Needed: the adjusting spindle of a truck disc brake, 200,000 a year. It passes 169 kN from a block behind it to a thrust plate in front, and turns to take up wear.

All lengths run forward from its rear face.
- It turns and slides on a fixed rod of 13.92 mm, which ends 16.2 mm ahead at rest. It moves forward 4.2 mm at each braking.
- The thrust plate has an M56 x 4 internal thread in a 69 mm sleeve. Wound fully back, the sleeve's end stands at 6 mm and must stop there against the spindle; the bore's floor is then at 69.6 mm. From there the plate advances 50 mm.
- A gear with 30 teeth, module 1.5, turns the spindle from 61.5 mm to the side. It spans 0.6 to 13.6 mm and brings 20 Nm at most.
- A return spring, 29 mm outside and 50 mm long at rest, pushes the spindle back. Its front end rests on a 30 mm head fixed to the rod, up to 66 mm ahead.

The housing is greased and sealed.

The centre distance asks for 52 teeth: 1.5 x (30 + 52) / 2 = 61.5 mm. They sit on a 6 mm rim, which is also the plate's stop. At rest 5.4 mm of it mesh. The tooth force is 20,000 / 22.5 = 889 N, about 270 MPa at the tooth's root.

The spindle is 69 mm long, 0.6 mm short of the bore's floor. With the plate fully advanced, 11 mm of thread still engage: 169,000 / (π x 53.4 x 11 / 2) = 183 MPa in shear.

The return spring goes inside, in a 34 mm bore with a 10 mm floor, and the floor's 14 mm hole runs on the rod. The thinnest ring, 51 mm outside and 34 mm inside, carries 149 MPa. 42CrMo4 suits all of this.

The blank is upset forged, turned and hobbed. A 6 mm groove between rim and thread gives the threading tool its run-out.

The part in CadQuery (millimetres):

```python
"""Spindle."""

from math import acos, cos, degrees, pi, radians, sin, tan
import cadquery as cq

SPINDLE_L = 69
SPINDLE_D = 56
SPINDLE_BORE = 34
FLOOR_T = 10
RIM_T = 6
ROD_D = 14
MODULE = 1.5
SPINDLE_TEETH = 52
BACKLASH = 0.2


def turned(profile):
    """A solid of revolution about z from (r, z) points."""
    return cq.Workplane("XZ").polyline(profile).close().revolve(360, (0, 0), (0, 1))


def gear(teeth):
    """Involute teeth of 20 degrees, one on +x."""
    pitch = MODULE * teeth / 2
    base, root, tip = pitch * cos(radians(20)), pitch - 1.25 * MODULE, pitch + MODULE
    involute = lambda r: tan(a := acos(min(base / r, 1))) - a
    half = lambda r: degrees((pi * MODULE / 2 - BACKLASH / 2) / (2 * pitch) + involute(pitch) - involute(r))
    at = lambda r, angle: (r * cos(radians(angle)), r * sin(radians(angle)))
    face = cq.Workplane("XY").moveTo(*at(root, -half(root)))
    for a in [360 * k / teeth for k in range(teeth)]:
        face = (
            face.threePointArc(at(pitch, a - half(pitch)), at(tip, a - half(tip)))
            .lineTo(*at(tip, a + half(tip)))
            .threePointArc(at(pitch, a + half(pitch)), at(root, a + half(root)))
            .lineTo(*at(root, a + 360 / teeth - half(root)))
        )
    return face.close()


THREAD_R, RELIEF = SPINDLE_D / 2, 6
SPINDLE = [(ROD_D / 2, 0), (THREAD_R - 2.5, 0), (THREAD_R - 2.5, RIM_T + RELIEF), (THREAD_R, RIM_T + RELIEF), (THREAD_R, SPINDLE_L - 2), (THREAD_R - 2, SPINDLE_L),
           (SPINDLE_BORE / 2, SPINDLE_L), (SPINDLE_BORE / 2, FLOOR_T), (ROD_D / 2, FLOOR_T)]

spindle = (
    gear(SPINDLE_TEETH)
    .moveTo(0, 0)
    .circle(ROD_D / 2)
    .extrude(RIM_T)
    .union(turned(SPINDLE))
)

result = spindle
```
